One lever per breaker pole gathers all trip signals and folds the contact toggle. Positions in mm from its 2 mm stud: x up, y forward, z across from the pole's centre. It trips clockwise, seen from +z.

- Bimetal: face at x −7.5, y 12, z −5.3 to −2.8; pushes toward +x after 0.6 idle
- Toggle's peg: 2 diameter, at (1.4, 11.1), reaching z −5.5; folds at 4.5° and 19 N mm
- Magnet's pin: y −8.5, z 0; strikes toward −x at x 6.2
- Contact lever: z ±0.75, edge at x 3.2; knocked open after the toggle folds
- Opening rocker: z 0.95 to 3.9; pushes at (−3, −5.2) with 39 N mm
- Key to the other pole's identical lever: 2.2 diameter, at (14.4, 12.3); tight in one, 3.5° free each way in the other
- Return spring: 4.5 inside, z −3.8 to −2.1
- Housing: z ±6.6; its post, with a face at x 7.8 from y −14.3 to −0.2, stops the lever's return
- Insulating; 2,000,000 a year

Bimetal and toggle peg meet in one layer beside the contact lever, so the body is a 1.6 mm plate there, at z −5.5 to −3.9. What acts at another z gets its own projection: a paddle for the magnet's pin, a dog for the rocker and a socket for the key.

The bimetal works 12 mm from the stud. Folding the toggle takes 19 / 12 = 1.6 N there, over 12 × tan 4.5° = 0.9 mm. A finger stands 0.25 mm from the toggle's peg. The paddle's back is 1.15 mm from the contact lever, so it strikes only after the toggle has gone.

The socket has a tight hole at one end and a slot at the other, so one moulding serves both poles. At 18.9 mm from the stud, 3.5° is 1.16 mm of free travel each way.

Glass-filled PBT insulates the poles from each other and hardly swells with moisture, which would shift these small gaps. Injection moulding forms all the projections in one shot.

The part in build123d (millimetres):

```python
"""Trip lever, drawn from the breaker's foot: the stud, from which the brief measures, is at (-10, 43.5). The axes are the brief's."""

from math import cos, radians, sin, tan
from build123d import *

def polar(length, angle):
    return Vector(length * cos(radians(angle)), length * sin(radians(angle)))


MODULE = 17.5
RIB = 1.2
DRAFT = 0.6
PLAY = 0.2
PIN_PLAY = 0.1
TIGHT = 0.03
SIDE = MODULE / 2
AXLE = Vector(0, 63.3)
PIN_D = 2
CRANK_R = 7.2
CRANK_ANGLE = 202
LINK_ANGLE = 222
STUD = Vector(-10, 43.5)
CRANK = AXLE + polar(CRANK_R, CRANK_ANGLE)
TRIGGER, TRIGGER_D = polar(6.3, 30), 2  # the link's peg that the trip lever pushes
ROCKER_W = (0.95, 2.5, 3.9, 5)
POST = Vector(-1.4, 42.5)
POST_D = 1.6
LEVER_T = 1.5
SHANK = (-10, -6.8)
TRIP_W, SOCKET, SOCKET_D, SOCKET_END, SOCKET_DEPTH, KEY_D = (-5.5, -3.9), Vector(4.4, 55.8), 4.6, 6.2, 3, 2.2
DOG = Vector(-13, 38.3)
DOG_D = 2.4
HEEL_V = 55.5
PADDLE, PADDLE_LEAN, STRIKE = -3.8, 18, 1.15  # after STRIKE, when the knee has gone, the paddle knocks the contacts apart
FINGER_GAP = 0.25
IDLE = 0.6
LOST_MOTION = 3.5
FINGER, RAMP_DROP, RAMP_L, RAMP_LEAN = CRANK + TRIGGER.rotate(Axis.Z, LINK_ANGLE) - (TRIGGER_D / 2 + FINGER_GAP, 0), 1.2, 4.6, 15
COIL_V = 35
LOAD_FACE = -19.7
CARRIER_T = 1.2
BIMETAL_U = LOAD_FACE + CARRIER_T
BIMETAL_T = 1
CUT = Mode.SUBTRACT


def outline(points):
    """A face from corners (u, v) or (u, v, radius)."""
    corners = [tuple(p) for p in points]
    face = Face(Wire.make_polygon([c[:2] for c in corners]))
    for u, v, *radius in corners:
        if any(radius):
            face = face.fillet_2d(radius[0], [face.vertices().sort_by_distance((u, v, 0))[0]])
    return face


def disc(d, at=(0, 0)):
    return Face(Wire.make_circle(d / 2, Plane(Vector(at))))


def slot(d, a, b):
    """A round-ended bar from a to b."""
    with BuildSketch(mode=Mode.PRIVATE) as bar:
        SlotCenterPoint((a + b) / 2, b, d)
    return bar.face()


def tripped(at, angle):
    """Where a point comes to when it turns about the stud as the trip lever does."""
    return STUD + (at - STUD).rotate(Axis.Z, -angle)


def block(face, start, end, draft=0, plane=Plane.XY):
    """A face drawn out from start to end along the plane's normal; with draft it narrows on the way."""
    way = plane.z_dir * (end - start)
    solid = Solid.extrude(plane.offset(start) * face, way)
    walls = [f for f in solid.faces() if abs(f.normal_at().dot(plane.z_dir)) < 0.5]
    return solid.draft(walls, Plane(plane.z_dir * start, z_dir=way), draft) if draft else solid


def prism(face, start, end, draft=0, mode=Mode.ADD, plane=Plane.XY):
    add(block(face, start, end, draft, plane), mode=mode)


def key_slot(width):
    lost = [tripped(SOCKET, way * LOST_MOTION) for way in (-1, 1)]
    return slot(width, *[at + (SOCKET - at).normalized() * PLAY for at in lost])


heel, rest, back, low, high = BIMETAL_U + BIMETAL_T + IDLE, POST.X - POST_D / 2, SHANK[1] + STRIKE, COIL_V - 1.7, COIL_V + 2.3
anvil = [(PADDLE + (COIL_V - v) * tan(radians(PADDLE_LEAN)), v) for v in (low, high)]
ramp = FINGER - (0, RAMP_DROP)
root = ramp + polar(RAMP_L, RAMP_LEAN - 90)
plate = [(-14.4, 36.9, 1), (-8.8, 36.9, 1), (back - 0.8, low, 0.5), anvil[0], (rest, high), (rest, 39.5), (-5.6, 44.8, 1),
         (-0.7, 46.3, 3), (SOCKET.X + 1.1, SOCKET.Y - 1.3), (SOCKET.X - 1.1, SOCKET.Y + 1.3), (-3, root.Y, 2),  # clears the folding trigger
         (root.X, root.Y, 1), (ramp.X, ramp.Y, 2), (FINGER.X, FINGER.Y + 1.1, 0.5),
         (heel, HEEL_V + 1.2, 1), (heel, HEEL_V - 2, 1), (-13.5, 47, 2), (-13, 42, 2), (-14.4, 39.2, 1)]
with BuildPart() as lever:
    prism(outline(plate), *TRIP_W)
    prism(disc(4.1, STUD), TRIP_W[1], -LEVER_T / 2 - PLAY)
    prism(outline([(*at, 0.3) for at in (*anvil, (back, high), (back, low))]), TRIP_W[1], 1.1, DRAFT)  # struck by the push pin
    prism(disc(DOG_D, DOG), TRIP_W[1], ROCKER_W[1], DRAFT)  # the opening rocker drives it on, and so trips the other pole
    prism(disc(SOCKET_D, SOCKET), TRIP_W[1], SOCKET_END, DRAFT)
    for end in (-SOCKET_END, SOCKET_DEPTH + RIB - SOCKET_END):
        prism(key_slot(SOCKET_D), TRIP_W[1], end)
    prism(disc(KEY_D - TIGHT, SOCKET), SOCKET_END, SOCKET_END - SOCKET_DEPTH, mode=CUT)
    prism(key_slot(KEY_D + 2 * PLAY), -SOCKET_END, SOCKET_DEPTH - SOCKET_END, mode=CUT)
    prism(disc(PIN_D + PIN_PLAY, STUD), -SIDE, 0, mode=CUT)

result = lever.part
```
